A tension spring inside a fuse needs an anchor at the top of the tube, and no current may reach it there. Heights are from the tube's top end, downwards.

The anchor's neighbours:
1. Tube: 7 mm bore, 9.4 mm outside, with a slit 0.9 mm wide and 1.8 mm deep straight across its end.
2. Metal cap round the tube: 9.54 mm inside.
3. Metal disc above: its inner face is 0.4 mm down. Neither the anchor nor the spring may touch it.
4. Spring: a closed loop of 0.2 mm wire, 2 mm inside, on the tube's axis. It pulls down with 1.05 N for the fuse's life.

The anchor is fitted sideways, through the loop, while a hook holds the loop at the tube's mouth. Expect less than 100 °C. 2,000,000 are needed a year.

A bar in the slit does the job without any fastening. Vulcanised fibre insulates, is tough in thin sections and can be die-cut from sheet.

The bar is 0.8 mm thick and 1.2 mm high. Its diagonal of 1.44 mm passes the 2 mm loop with room to spare. At 9.2 mm it rests on both walls, and the cap then keeps it from sliding out.

A shallow saddle in the top edge, 2 mm wide and 0.3 mm deep, keeps the loop on the axis. It also sinks the wire just below the bar's top. Without it the wire would reach the metal disc, while now about 0.2 mm remains.

The weakest section is under the saddle, 0.8 × 0.9 mm. Over the 7 mm bore, 1.05 N bends it with 1.8 N·mm, which gives 17 MPa, low for fibre. The upper corners are bevelled.

The model, in FreeCAD:

```python
"""Hanger. Z points up from the bar's underside, which lies on the slit's floor, 1.8 mm below the tube's top end."""

import FreeCAD as App
import Part
from FreeCAD import Vector

SPRING_WIRE = 0.2
HANGER_T, HANGER_H, HANGER_L, SADDLE_W, SADDLE_DEEP = 0.8, 1.2, 9.2, 2, 0.3  # it passes through the spring's loop


def hanger_outline():
    end = HANGER_L / 2
    half = [(end, 0), (end, HANGER_H - SADDLE_DEEP), (end - SADDLE_DEEP, HANGER_H),
            (SADDLE_W / 2, HANGER_H), (SPRING_WIRE, HANGER_H - SADDLE_DEEP)]
    return half + [(-x, y) for x, y in reversed(half)]


points = [Vector(-HANGER_T / 2, x, y) for x, y in hanger_outline()]
profile = Part.Face(Part.makePolygon(points + points[:1]))
hanger = profile.extrude(Vector(HANGER_T, 0, 0))

result = hanger
Part.show(result)
```
